Datum: elbow axis, x toward the forearm, z up, y across; mm.
- Closes the underside of a robot's elbow, behind its joint, below a loop of cables that hangs to z 0 ahead of x −110 and lies higher behind it.
- The upper arm has two cheeks 96 mm apart, each 42 mm to either side of its centre line. At the end of travel this line leans 30° backward from straight down, and the tray's front then lies between the cheeks.
- The joint's cast barrel has R46.5 in the middle and tapers by 1° toward both ends. From y 40 to 47 a steel flange of R45.5 takes its place.
- The upper cover ends at z 18; its inside there is ±52.5 wide and reaches back to x −145.5, with R27.5 corners.
- Fixing: M3 threads in bosses at (−115, 6) and (−52, −6) on both sides, ends at y ±43.
- It slides on from the rear. Gaps stay below 2.5 mm.
- Dry rooms, light knocks. 800 a year.

The cheeks set the width. At 92 mm the tray passes between them with 2 mm on each side, though the cover above is much wider. A flat rim, 2.5 mm thick, bridges that step: it reaches ±52.2 and lies inside the cover's edge with 0.3 mm of play.

The tray is moulded in ABS with 2.5 mm walls; the belly thins to 2.3 mm at the front, where it is steepest. The belly curves down toward the joint, which leaves the cables free.

Its front edge follows the barrel at R47.6. The gap of 1.1 mm in the middle allows for a rough casting. It widens to 1.9 mm at the barrel's end and 2.1 mm at the steel flange, which still keeps a 2.5 mm probe out. This edge curves under itself in the direction of the mould's pull, so the mould has one slide there.

Four countersunk side holes would need more slides. They are drilled in a jig instead.

The part in CadQuery (millimetres):

```python
"""Elbow tray."""

from math import radians, tan
import cadquery as cq

MOULD_DRAFT = 1
COVER_WALL, SEAM, CAST_SEAM = 2.5, 0.3, 1.1  # a seam between mouldings, and between a moulding and a cast face
CLEAR = {3: 3.4, 4: 4.5, 5: 5.5, 8: 9}
SUNK_HEAD = {3: 6.72, 4: 8.96}  # ISO 10642
ELBOW_HALF = 54
ELBOW_REAR = -148
ELBOW_SEAM = 18
ELBOW_CORNER = 30
TRAY_HALF, TRAY_CURVE = 46, [(-150, -2), (-95, -5), (-35, -25)]
TRAY_SCREWS = [(-115, 6), (-52, -6)]
BARREL_R = 46.5


def slope(height, draft=MOULD_DRAFT):
    return height * tan(radians(draft))


def elbow_plan(level, half, rear, front, corner):
    return (
        cq.Workplane("XY", origin=(0, 0, level))
        .moveTo(front, -half)
        .lineTo(front, half)
        .lineTo(rear + corner, half)
        .tangentArcPoint((rear, half - corner), relative=False)
        .lineTo(rear, corner - half)
        .tangentArcPoint((rear + corner, -half), relative=False)
        .close()
    )


def tray_flank(z):
    return TRAY_HALF - slope(ELBOW_SEAM - z)


def tray_skin(inset=0):
    top = ELBOW_SEAM + COVER_WALL
    start, middle, end = [(x, z + inset) for x, z in TRAY_CURVE]
    side = (
        cq.Workplane("XZ")
        .moveTo(*start)
        .threePointArc(middle, end)
        .lineTo(end[0], top)
        .lineTo(start[0], top)
        .close()
        .extrude(ELBOW_HALF, both=True)
    )
    return (
        elbow_plan(top, tray_flank(top) - inset, ELBOW_REAR + COVER_WALL + 1 + inset, 0, ELBOW_CORNER - 10 - inset)
        .extrude(-(top + BARREL_R), taper=MOULD_DRAFT)
        .intersect(side)
        .faces("<Z")
        .edges("not >X")
        .fillet(4 - inset)
    )


def tray_moulding():
    lip = COVER_WALL + SEAM
    rim = elbow_plan(
        ELBOW_SEAM + COVER_WALL, ELBOW_HALF + 1 - lip, ELBOW_REAR + lip, TRAY_CURVE[-1][0], ELBOW_CORNER - lip
    ).extrude(-COVER_WALL, taper=MOULD_DRAFT)
    return tray_skin().union(rim).cut(tray_skin(COVER_WALL)).cut(tray_opening())


def tray_opening():
    return cq.Workplane("XZ").circle(BARREL_R + CAST_SEAM).extrude(2 * ELBOW_HALF, both=True)


def cover_screw(x, z):
    """A countersunk hole from the +Y flank."""
    d, sink = CLEAR[3], SUNK_HEAD[3]
    return (
        cq.Workplane("XY", origin=(x, tray_flank(z), z))
        .polyline([(0, 1), (sink / 2 + 1, 1), (d / 2, (d - sink) / 2), (d / 2, -4), (0, -4)])
        .close()
        .revolve(360, (0, 0, 0), (0, 1, 0))
    )


result = tray_moulding()
for x, z in TRAY_SCREWS:
    screw = cover_screw(x, z)
    result = result.cut(screw).cut(screw.mirror("XZ"))
```
